Design the plate that turns a crank's motion into the splits and hip wiggle of a toy robot.

- Datum: the crank's axis; x sideways, y up.
- Eccentric: nylon, 8.4 mm across in room air, 1.5 mm off the axis, 15 rpm.
- Fixed guide peg: 2.6 mm across at (0, -9.75).
- Hips at (±7.5, -22.35). Each leg has a 2.6 mm pin on a 7.9 mm lever that points up and inward, 21.5° from vertical with the leg upright.
- Wanted: each leg swings from 0 to 22°, the two out of step.
- Room front to back: 1.5 mm, between two flat faces.
- The neck's sleeve, 5.4 mm across, crosses this layer at (0, 9.85). The hip barrels, 4.8 mm across, cross it at the hips.
- Load: about 10 N with the legs held at full wind; more if a child squeezes the boots together.
- Greased for life; 300,000 a year.

Acetal slides well on the nylon eccentric, and a flat plate 1.3 mm thick leaves 0.1 mm to each neighbour.

The ring's bore is 8.55 mm and its outside 10.5 mm. At the top of the stroke it reaches 6.75 mm above the crank, and the neck's sleeve begins at 7.15, so the wall stays at just under 1 mm.

Below it a slot on the guide peg lets the plate slide and also rock by almost 9° each way. The rise and fall spreads the legs; the rocking puts them out of step.

The leg slots lean inward, 44° from vertical. That keeps them within 30° of the levers through the whole stroke, so the pins are pushed round and not jammed. They are open below, which keeps the plate clear of the hip barrels.

A squeeze on the boots presses the pins outward. The outer rims are therefore 2.2 mm wide at the mouth, the inner ones 1.2 mm.

CAD program (FreeCAD, mm):

```python
"""Leg rod, drawn about the centre of its bore, y up. That is the eccentric's centre, 1.5 mm off the crank's axis.
HIP, ARBOR and GUIDE are given as (x, height above the table)."""

import math
import FreeCAD as App
import Part
from FreeCAD import Vector

FINE_PLAY = 0.15
HIP = (7.5, 52.0)
ARBOR = (0.0, 62.2)
LEFT, RIGHT = 1, -1
LEG_POSE = {LEFT: 11.0, RIGHT: 0.0}
CRANK_POSE = 220.0
ROD_LAYER = (4.2, 5.5)
ECCENTRIC_THROW = 1.5
ECCENTRIC_D = 8.4
GUIDE = (0.0, 64.6)
GUIDE_D = 2.6
OVERTRAVEL = 0.2
LEVER = 7.9
LEVER_ANGLE = 111.5
LEG_PIN_D = 2.6
LEG_SLOT_ANGLE, LEG_SLOT_ENDS, LEG_SLOT_RIMS = 134.0, (-1.4, 2.45), (1.2, 2.2)
ROD_RING, ROD_STEM = 5.25, 6.0
MODULE = 0.3
MAIN_TEETH, FIRST_TEETH, OUTPUT_TEETH, WHEEL_TEETH, PINION_TEETH = 40, 9, 32, 31, 8
GEAR_PIN_X = MODULE * (WHEEL_TEETH + PINION_TEETH) / 4
GEAR_PIN_Y = math.sqrt((MODULE * (MAIN_TEETH + FIRST_TEETH) / 2) ** 2 - GEAR_PIN_X ** 2)
OUTPUT_Y = GEAR_PIN_Y + math.sqrt((MODULE * (OUTPUT_TEETH + FIRST_TEETH) / 2) ** 2 - GEAR_PIN_X ** 2)


def polar(r, angle, about=(0, 0)):
    return about[0] + r * math.cos(math.radians(angle)), about[1] + r * math.sin(math.radians(angle))


def turned(*points):
    """A solid of revolution about z, through (r, z)."""
    outline = [Vector(r, 0, z) for r, z in points]
    face = Part.Face(Part.makePolygon(outline + outline[:1]))
    return face.revolve(Vector(0, 0, 0), Vector(0, 0, 1), 360)


def hole(d, mouth, floor, lead):
    """A hole with a lead-in at its mouth."""
    return turned((0, mouth), (d / 2 + lead * 0.6, mouth), (d / 2, mouth + math.copysign(lead, floor - mouth)), (d / 2, floor), (0, floor))


def arc(a, b, c, z):
    return Part.Arc(Vector(*a, z), Vector(*b, z), Vector(*c, z)).toShape()


def line(a, b, z):
    return Part.LineSegment(Vector(*a, z), Vector(*b, z)).toShape()


def bar(a, r, b, z):
    """Two round ends and the tangents between them."""
    way = math.degrees(math.atan2(b[1] - a[1], b[0] - a[0]))
    a0, a1, b0, b1 = polar(r, way + 90, a), polar(r, way - 90, a), polar(r, way - 90, b), polar(r, way + 90, b)
    return Part.Wire([arc(a0, polar(r, way + 180, a), a1, z), line(a1, b0, z),
                      arc(b0, polar(r, way, b), b1, z), line(b1, a0, z)])


def pin_slot(a, b, d, mouth, floor):
    """A slot for a pin of that diameter, with a lead-in at its mouth."""
    r = (d + FINE_PLAY) / 2
    slot = Part.Face(bar(a, r, b, mouth)).extrude(Vector(0, 0, floor - mouth))
    narrow = r + 0.15 - 0.25 * math.tan(math.radians(37))
    lead = Part.makeLoft([bar(a, r + 0.15, b, mouth), bar(a, narrow, b, mouth + math.copysign(0.25, floor - mouth))], True, True)
    return slot.fuse(lead)


def rounded(corners, z):
    """An anticlockwise outline through corners (x, y, radius)."""
    arcs = []
    for before, (x, y, r), after in zip(corners[-1:] + corners, corners, corners[1:] + corners[:1]):
        come, go = math.degrees(math.atan2(y - before[1], x - before[0])), math.degrees(math.atan2(after[1] - y, after[0] - x))
        turn = (go - come + 180) % 360 - 180
        hand = math.copysign(1, turn)
        centre = polar(r / math.cos(math.radians(turn / 2)), come + turn / 2 + 90 * hand, (x, y))
        arcs.append([polar(r, come + turn * t - 90 * hand, centre) for t in (0, 0.5, 1)])
    return Part.Face(Part.Wire([e for a, b in zip(arcs, arcs[1:] + arcs[:1]) for e in (arc(*a, z), line(a[2], b[0], z))]))


CRANK = (0.0, ARBOR[1] + OUTPUT_Y)
ECCENTRIC = polar(-ECCENTRIC_THROW, CRANK_POSE, CRANK)
ROD_ROCK = -math.degrees(math.atan(ECCENTRIC[0] / (ECCENTRIC[1] - GUIDE[1])))


def placed(point, origin, angle):
    """A point of a piece that stands at origin, turned by angle."""
    return polar(point[1], angle + 90, polar(point[0], angle, origin))


def drawn(point, origin, angle):
    """Where a point lies in a piece that stands at origin, turned by angle."""
    return placed((point[0] - origin[0], point[1] - origin[1]), (0, 0), -angle)


def sided(point, side):
    return side * point[0], point[1]


def leg_pin(side):
    return polar(LEVER, LEVER_ANGLE + LEG_POSE[side], HIP)


def guide_slot(throw):
    """The ends of the slot for the guide peg, below an eye on the crank."""
    return [(0, GUIDE[1] - CRANK[1] + way * (throw + OVERTRAVEL)) for way in (-1, 1)]


def by_leg_slot(along, across=0.0):
    """A point of the leg rod, from where the left leg's pin lies in the pose: up along its slot, and outward across it."""
    return placed((along, -across), drawn(leg_pin(LEFT), ECCENTRIC, ROD_ROCK), LEG_SLOT_ANGLE)


def make_leg_rod():
    """Its slots are open below, to clear the hips. The wide outer rims take a hand that squeezes the legs."""
    (mouth, top), (inner, outer) = LEG_SLOT_ENDS, (rim + (LEG_PIN_D + FINE_PLAY) / 2 for rim in LEG_SLOT_RIMS)
    half = [(*by_leg_slot(mouth, -inner), 0.6), (*by_leg_slot(mouth, outer), 1.0), (ROD_STEM / 2, -ROD_RING / 2, 0.5)]
    thickness = ROD_LAYER[1] - ROD_LAYER[0]
    ring = Part.makeCylinder(ROD_RING, thickness, Vector(0, 0, ROD_LAYER[0]))
    stem = rounded(half + [(-x, y, r) for x, y, r in reversed(half)], ROD_LAYER[0]).extrude(Vector(0, 0, thickness))
    rod = ring.fuse(stem).removeSplitter()
    rod = rod.cut(hole(ECCENTRIC_D + FINE_PLAY, *ROD_LAYER, 0.2))
    rod = rod.cut(pin_slot(*guide_slot(ECCENTRIC_THROW), GUIDE_D, *ROD_LAYER))
    for side in (LEFT, RIGHT):
        rod = rod.cut(pin_slot(*(sided(by_leg_slot(s), side) for s in (mouth - 1, top)), LEG_PIN_D, *reversed(ROD_LAYER)))
    return rod.removeSplitter()


result = make_leg_rod()
Part.show(result)
```
